Please design the case for the camera beside a robot's gripper. Datum: centre of the tool flange's face, z along the tool, y toward the camera.

- Camera: 79.6 × 19.6 × 25 mm, corners R7, centred on y = 82, looking along z, its face at z = 15. It has two M3 threads 45 mm apart in its back and a plug in the middle. It gives off 3 W.
- Bracket: a 4 mm plate from z = 0 to 4, 30 mm wide, ending at y = 69.5, with 3.4 mm holes at x = ±9, y = 65.5.
- Lead: arrives along y at x = 0, z = -15, in a 4.5 mm sleeve.
- Back: closed by a 2 mm lid at z = -25, clamped by the camera's own screws.

A blocked wrist can press on the outer edge with 210 N. Indoor use; 200 a year.

The case must hold the camera, cool it and survive a knock. I mill it from 6061-T6, which conducts the 3 W away and takes threads directly.

The camera sits in an 80 × 20 mm pocket with 2 mm walls, flush with the front. Behind it a 13 mm thick floor carries the two camera screws. A 36 mm wide room through this floor leaves space for the plug, and the lead's 4.5 mm hole opens into it.

A foot 30 mm wide reaches in under the bracket, with two M3 threads 8 mm deep. The knock of 210 N acts 33 mm from the foot's inner edge, and the screws lie 4.5 mm from it: 210 × 33 / 4.5 / 2 = 770 N a screw, which M3 bears. Above z = 0 the foot is cut away, so the case passes the bracket's end with 0.5 mm to spare.

The case has no vents. In the outer face they would end 0.2 mm from the camera's side and pass hardly any air, so the metal alone does the cooling. Without them the case is worked from three sides: front, back and the foot's end.

The model, in build123d:

```python
"""Camera housing."""

from build123d import *

PITCH = {2: 0.4, 2.5: 0.45, 3: 0.5, 4: 0.7, 5: 0.8, 6: 1, 8: 1.25, 12: 1.75}
CLEAR = {2: 2.4, 2.5: 2.9, 3: 3.4, 4: 4.5, 5: 5.5, 6: 6.6, 8: 9}  # ISO 273
LEAD_HOLE = 4.5
TOOL_LEAD_Z = -15
WRIST_CAMERA, WRIST_CAMERA_Y, WRIST_CAMERA_Z = (84, 24, 40), 82, -25
PLUG_ROOM, CAMERA_FLOOR = 36, 15  # width of the room for its plug; the floor that it lies in and the lid, together
CAMERA_LID_T = 2  # the lid on its back
CAMERA_SCREWS = 45  # two M3 at the back of each depth camera
CAMERA_LUG_Y = 65.5
CAMERA_LUG = ((-9, CAMERA_LUG_Y), (9, CAMERA_LUG_Y))
UP, DOWN, FRONT = (0, 0, 1), (0, 0, -1), (0, -1, 0)
CUT = Mode.SUBTRACT


def at(x, y, z, out=UP):
    """A place on a face, with z pointing out of it."""
    return Location(Plane((x, y, z), z_dir=out))


def on_face(points, z, out=UP):
    return [at(x, y, z, out) for x, y in points]


def both_sides(points):
    return [(s * x, *rest) for x, *rest in points for s in (1, -1)]


def outline(points, plane=Plane.XY, cut=fillet):
    """A sketch through corners (u, v) or (u, v, radius)."""
    with BuildSketch(plane) as sketch:
        with BuildLine():
            Polyline(*[p[:2] for p in points], close=True)
        make_face()
        for u, v, size in (p for p in points if len(p) == 3):
            cut(sketch.vertices().sort_by_distance((u, v, 0))[0], size)
    return sketch.sketch


def symmetric(points):
    """The corners of a right half, and their mirror images."""
    return [*points, *[(-u, *rest) for u, *rest in reversed(points) if u]]


def half_section(profile):
    """The sketch of a turned piece, from corners (diameter, z) or (diameter, z, chamfer)."""
    return outline([(d / 2, *rest) for d, *rest in profile], Plane.XZ, chamfer)


def rounded(width, height, radius=0, plane=Plane.XY, centre=(0, 0)):
    """The sketch of a rectangle; with the full radius, of a slot."""
    with BuildSketch(plane) as sketch, Locations(centre):
        if 2 * radius == min(width, height):
            SlotOverall(max(width, height), 2 * radius, rotation=90 * (height > width))
        elif radius:
            RectangleRounded(width, height, radius)
        else:
            Rectangle(width, height)
    return sketch.sketch


def level(z):
    return Plane.XY.offset(z)


def bore(places, profile):
    """Cuts a round hole of steps (diameter, depth) at each place."""
    with BuildPart(mode=Mode.PRIVATE) as tool:
        revolve(half_section(list(dict.fromkeys([(0, -profile[0][1]), *[(d, -z) for d, z in profile], (0, -profile[-1][1])]))), Axis.Z)
    add([place * tool.part.solid() for place in places], mode=CUT)


def drilled(places, d, depth):
    bore(places, [(d, 0), (d, depth)])


def tapped(places, m, depth):
    """Blind thread, with the tap drill's run-out and point below it."""
    core, end = m - PITCH[m], depth + 2 * PITCH[m]
    bore(places, [(m, 0), (m, depth), (core, depth), (core, end), (0, end + 0.3 * core)])


CAMERA_LEAD = at(0, CAMERA_LUG_Y - 4.5, TOOL_LEAD_Z, FRONT)


def camera_screws():
    return on_face(both_sides([(CAMERA_SCREWS / 2, WRIST_CAMERA_Y)]), WRIST_CAMERA_Z, DOWN)


width, height, depth = WRIST_CAMERA
back, centre = level(WRIST_CAMERA_Z), (0, WRIST_CAMERA_Y)
top, under, foot = WRIST_CAMERA_Y + height / 2, WRIST_CAMERA_Y - height / 2, CAMERA_LEAD.position.Y
with BuildPart() as housing:
    extrude(outline(symmetric([(15, foot, 2), (15, under, 5.5), (width / 2, under, 9), (width / 2, top, 9)]), back.offset(CAMERA_LID_T)), depth - CAMERA_LID_T, UP)
    extrude(rounded(width, 20, centre=(0, under - 10)), depth, mode=CUT)
    extrude(rounded(width - 4, height - 4, 7, back.offset(CAMERA_FLOOR), centre), depth, mode=CUT)
    extrude(rounded(PLUG_ROOM, height - 4, 4.5, back, centre), CAMERA_FLOOR, mode=CUT)
    drilled(camera_screws(), CLEAR[3], CAMERA_FLOOR)
    tapped(on_face(CAMERA_LUG, 0), 3, 8)
    drilled([CAMERA_LEAD], LEAD_HOLE, 12)

result = housing.part
```
